A drag chain with cables hangs down past a horizontal rung and can swing sideways toward a running belt. Something on the rung has to stop it.

Take the rung's top face as z = 0, its centre line as y = 0, and x along it, away from the chain.

- The rung is 30 mm wide, with a slot for M6 nuts along its centre line.
- The chain's near side is at x = −2. The chain spans y 17 to 37, so it hangs clear of the rung.
- The chain is hung 850 mm above the rung's top and ends in a loop, which follows the carriage at half its speed. With the carriage at the top, the loop's lowest point is 337 mm above the rung; on the way down it passes the rung again.
- A carriage passes behind: its screw heads come to y = 39.8.
- The chain may knock with about 10 N, and it mustn't catch.
- Indoor use, with dust. 300 a year.

The chain hangs beside the rung and not over it, so the guide has to reach out from its fixing. A folded angle does this: 2 mm DC01, laser-cut, bent twice and powder coated.

Its sole is 50 × 50 mm and takes two M6 screws in the rung's slot, 18 and 40 mm from the upright. Two screws in line stop it turning when the chain pushes on the overhanging end.

The upright is 17 mm high. It runs from y −12 to +38, past the chain's full depth, and still clears the carriage's screw heads by 1.8 mm. Its face stands 2 mm from the chain, so the chain touches it only when it swings.

With a plain upright, a loop that sways more than 2 mm toward the guide on the way down would land on the square top edge and catch. So the upright has a lip on its top edge from y 10 to 38, bent 30° away from the chain, 43 mm up and 25 mm across. That leads in a loop that sways up to 27 mm, and leaves the screws free for the key. The bend starts 1.2 mm above the rest of the edge, so it needs no relief cut, and the guide is 62.5 mm high in all. 10 N at the lip's end gives 10 × 45 = 450 N mm on 19 mm³, or 24 MPa, which DC01 bears easily.

At the upright's foot, the same 10 N gives 10 × 60 = 600 N mm on 33 mm³, or 18 MPa.

The part in CadQuery (millimetres):

```python
"""Chain guide."""

import math
import cadquery as cq

CLEAR = {3: 3.4, 4: 4.5, 5: 5.5, 6: 6.6, 8: 9}  # ISO 273 medium
THIN_PLATE = 2
GUIDE_L = 50
GUIDE_Y0 = -12
GUIDE_Y1 = 38
GUIDE_H = 17
GUIDE_HOLES = (18, 40)
LIP_Y0 = 10  # clear of the screws' key
LIP_UP = 43
LIP_ACROSS = 25

t = THIN_PLATE

guide = (
    cq.Workplane("XZ", origin=(0, GUIDE_Y1, 0))
    .polyline([(0, 0), (GUIDE_L, 0), (GUIDE_L, t), (t, t), (t, GUIDE_H), (0, GUIDE_H)])
    .close()
    .extrude(GUIDE_Y1 - GUIDE_Y0)
    .edges(cq.selectors.NearestToPointSelector((0, (GUIDE_Y0 + GUIDE_Y1) / 2, 0)))
    .fillet(2 * t)
    .edges(cq.selectors.NearestToPointSelector((t, (GUIDE_Y0 + GUIDE_Y1) / 2, t)))
    .fillet(t)
    .copyWorkplane(cq.Workplane("XY", origin=(0, 0, t)))
    .pushPoints([(x, 0) for x in GUIDE_HOLES])
    .hole(CLEAR[6])
)

# The lip leans away from the chain and leads its loop in on the way down
lean = math.atan2(LIP_ACROSS, LIP_UP)
mitre = t / 2 * math.tan(lean / 2)
dx, dz = t / 2 * math.cos(lean), t / 2 * math.sin(lean)
tip_x, tip_z = t / 2 + LIP_ACROSS, GUIDE_H + t + LIP_UP
outside = (0, GUIDE_H + t + mitre)
inside = (t, GUIDE_H + t - mitre)
lip_y = (LIP_Y0 + GUIDE_Y1) / 2

lip = (
    cq.Workplane("XZ", origin=(0, GUIDE_Y1, 0))
    .polyline([
        (0, GUIDE_H),
        (t, GUIDE_H),
        inside,
        (tip_x + dx, tip_z - dz),
        (tip_x - dx, tip_z + dz),
        outside,
    ])
    .close()
    .extrude(GUIDE_Y1 - LIP_Y0)
    .edges(cq.selectors.NearestToPointSelector((outside[0], lip_y, outside[1])))
    .fillet(2 * t)
    .edges(cq.selectors.NearestToPointSelector((inside[0], lip_y, inside[1])))
    .fillet(t)
)

result = guide.union(lip)
```
